Main body of a water-cooled motor spindle. Datum: front face and spindle axis; y points to the machine slide.

- Slide face at y = 80.5: six M8 at x = ±55, z = 39, 109 and 179; 12 mm key.
- Front: bearing housing with 116 mm spigot, 10 long, six M6 at radius 65. Gear plate: M8 on a 128 mm square, two M6 at (±71, -42).
- Cooling sleeve from z = 22 to 196: 128 mm to z = 39, and 130.1 mm from z = 55, shrunk in. O-rings at 32.5 and 163; a leak groove round it, 3 mm wide, at 26.5; first and last water channels, 16 mm wide, centred at 47 and 147.
- Rear shield, 132.1 mm, shrunk in from z = 196.
- Cylinder block on the rear face, z = 218: M8 on a 128 mm square, water at (±43, -63), purge air at (0, -71), wanted at z = 5 in the front bore.
- Water 3 bar; a leak must not reach the winding.
- Hangs 61 kg with the heaviest tool; two M8 lifting eyes.
- 400 a year, at low cost.

The body must carry 61 kg, hold four fits in line and bring water to the sleeve. I extrude it in 6061-T6 as a hollow section, 160 mm wide, which leaves less to bore out than solid bar. The lathe then bores 116, 128, 130 and 132 mm, getting wider to the rear. Each O-ring therefore passes the ports behind its seat without rubbing, and 20 degree lead-ins, 2.5 mm long, ease it in. At the widest bore the flat sides still have 14 mm of wall, and 10.5 mm is left under the keyway.

Two 6 mm water drillings run from the rear face, one to each end channel. Cross holes from the side opposite the slide join them to the bore and are tapped M8x1 for plugs. A 3 mm weep hole beyond each O-ring lets a leak out before it reaches the winding. The slide face stands 0.5 mm proud, so only that face needs milling flat, and its keyway is 4 mm deep.

The model, in build123d:

```python
"""Housing. The solid starts at its front face, z = 0; names that end in _Z count from the spindle's nose face, 96 mm ahead of it."""

from collections import namedtuple
from math import cos, radians, sin, tan
from build123d import *

def polar(r, *angles):
    return [(r * cos(radians(a)), r * sin(radians(a))) for a in angles]


def corners(w, h, at=(0, 0)):
    return [(at[0] + i * w / 2, at[1] + j * h / 2) for i, j in ((1, 1), (-1, 1), (-1, -1), (1, -1))]


def shifted(places, by):
    return [(x + by[0], y + by[1]) for x, y in places]


Thread = namedtuple("Thread", "d pitch core depth")
M5 = Thread(5, 0.8, 4.2, 10)
M6 = Thread(6, 1, 5, 14)
M8 = Thread(8, 1.25, 6.8, 19)
M8_FINE = Thread(8, 1, 7, 10)
DRILL_POINT = 140
LEAD = 2.5
LEAD_ANGLE = 20
LEAD_TAPER = 2 * tan(radians(LEAD_ANGLE))  # of a seal's lead-in, on the diameter, ISO 3601-2
CENTRE, SIX = [(0, 0)], range(0, 360, 60)
SIDE, CORNER, TIE_SCREWS = 160, 11, corners(128, 128)
HOUSING_Z = 96
HOUSING_LENGTH = 218
HOUSING_BORE = 132
HOUSING_MOUTH = 116
SLEEVE_Z = 118
JACKET_D, JACKET_END_Z, PILOT_D, PILOT_END_Z = 130, 268, 128, 134  # the bore is stepped, so that no O-ring rubs over a port
SHIELD_LEAD = 0.5  # no seal touches the rear mouth, and the purge O-ring's seat lies close beside it
CHANNELS = range(25, 126, 20)
WEEP_D, WEEP_Z, EYE_Y, EYE_Z = 3, (122.5, JACKET_END_Z + 2), -45, 280
MOUNT_HOLES, KEYWAY, KEYWAY_DEPTH = [(x, z) for x in (-55, 55) for z in (39, 109, 179)], 12, 4
PAD = 0.5  # the milled slide face stands proud of its neighbours
WATER = [(-43, -63), (43, -63)]
AIR_PORTS = [(0, -46.5), (0, -69)]
RETURN_WAY, PURGE_WAY = shifted(AIR_PORTS, (0, -2))
WATER_D = 6
AIR_D = 4
PURGE_Z = 101
SEAL_DEPTH = 1.15
WATER_Z = (SLEEVE_Z + CHANNELS[0], SLEEVE_Z + CHANNELS[-1])
WATER_SEAT = 11
AIR_SEAT = 8
FLANGE_SCREWS = polar(65, *SIX)
BLOCK_Z = HOUSING_Z + HOUSING_LENGTH
GEAR_PLATE_SCREWS = [(-71, -42), (71, -42)]
PLUG = M5._replace(depth=6.5)
HOUSING_CROSS_HOLES = [((x, -SIDE / 2, z - HOUSING_Z), (0, 1, 0), M8_FINE.core, 36, M8_FINE) for (x, _), z in zip(WATER, WATER_Z)]
HOUSING_CROSS_HOLES += [((0, -SIDE / 2, PURGE_Z - HOUSING_Z), (0, 1, 0), PLUG.core, 24, PLUG)]
HOUSING_CROSS_HOLES += [((-SIDE / 2, 0, z - HOUSING_Z), (1, 0, 0), WEEP_D, 18) for z in WEEP_Z]  # a leak runs out here, ahead of the winding
HOUSING_CROSS_HOLES += [((k * SIDE / 2, EYE_Y, EYE_Z - HOUSING_Z), (-k, 0, 0), M8.core, 22, M8) for k in (-1, 1)]  # for swivel lifting eyes
CUT = Mode.SUBTRACT


def boss(d, z0, z1, at=CENTRE, mode=Mode.ADD):
    with Locations(*[(x, y, (z0 + z1) / 2) for x, y in at]):
        Cylinder(d / 2, abs(z1 - z0), mode=mode)


def bore(d, z0, z1, at=CENTRE):
    boss(d, z0, z1, at, CUT)


def turned(*outline, mode=Mode.ADD):
    """Revolves an outline of (diameter, z) corners."""
    with BuildSketch(Plane.XZ) as section:
        Polygon(*[(d / 2, z) for d, z in outline], align=None)
    return revolve(section.sketch, Axis.Z, mode=mode)


def lead_in(d, z, way, length=LEAD):
    """Eases a seal into a bore."""
    turned((0, z), (d + length * LEAD_TAPER, z), (d, z + way * length), (0, z + way * length), mode=CUT)


def drilled(mouths, way, d, depth, thread=None):
    """Holes that end in a drill's point, with a thread at the mouth if one is given."""
    mouth = [(d, thread.depth), (thread.d, thread.depth), (thread.d, 0)] if thread else [(d, 0)]
    tool = turned((0, 0), (0, depth + d / 2 / tan(radians(DRILL_POINT / 2))), (d, depth), *mouth, mode=Mode.PRIVATE)
    add([Plane(origin=p, z_dir=way) * tool for p in mouths], mode=CUT)


def cross_drilled(*holes):
    for mouth, *sizes in holes:
        drilled([mouth], *sizes)


def tapped(thread, z, way, at):
    drilled([(x, y, z) for x, y in at], (0, 0, way), thread.core, thread.depth + 2 * thread.pitch, thread)


def body_outline(pad=0):
    with BuildSketch() as outline:
        with Locations((0, pad / 2)):
            Rectangle(SIDE, SIDE + pad)
        chamfer(outline.vertices().group_by(Axis.Y)[0], CORNER)
    return outline.sketch


with BuildPart() as housing:
    extrude(body_outline(PAD), HOUSING_LENGTH)
    bore(HOUSING_MOUTH, 0, HOUSING_LENGTH)
    for d, z0, z1, lead in ((PILOT_D, SLEEVE_Z, PILOT_END_Z, LEAD), (JACKET_D, PILOT_END_Z, JACKET_END_Z, LEAD),
                            (HOUSING_BORE, JACKET_END_Z, BLOCK_Z, SHIELD_LEAD)):
        bore(d, z0 - HOUSING_Z, z1 - HOUSING_Z)
        lead_in(d, z1 - HOUSING_Z, -1, lead)
    tapped(M8, 0, 1, TIE_SCREWS)
    tapped(M8, HOUSING_LENGTH, -1, TIE_SCREWS)
    tapped(M6, 0, 1, FLANGE_SCREWS + GEAR_PLATE_SCREWS)
    for (x, y), z in zip(WATER, WATER_Z):
        drilled([(x, y, HOUSING_LENGTH)], (0, 0, -1), WATER_D, BLOCK_Z - z)
    drilled([(*PURGE_WAY, HOUSING_LENGTH)], (0, 0, -1), AIR_D, BLOCK_Z - PURGE_Z)
    cross_drilled(*HOUSING_CROSS_HOLES)
    bore(WATER_SEAT, HOUSING_LENGTH - SEAL_DEPTH, HOUSING_LENGTH, WATER)
    bore(AIR_SEAT, HOUSING_LENGTH - SEAL_DEPTH, HOUSING_LENGTH, [PURGE_WAY])
    drilled([(x, SIDE / 2 + PAD, z) for x, z in MOUNT_HOLES], (0, -1, 0), M8.core, M8.depth + 2 * M8.pitch, M8)  # to the Z slide
    with Locations((0, SIDE / 2 + PAD, HOUSING_LENGTH / 2)):
        Box(KEYWAY, 2 * KEYWAY_DEPTH, HOUSING_LENGTH, mode=CUT)

result = housing.part
```
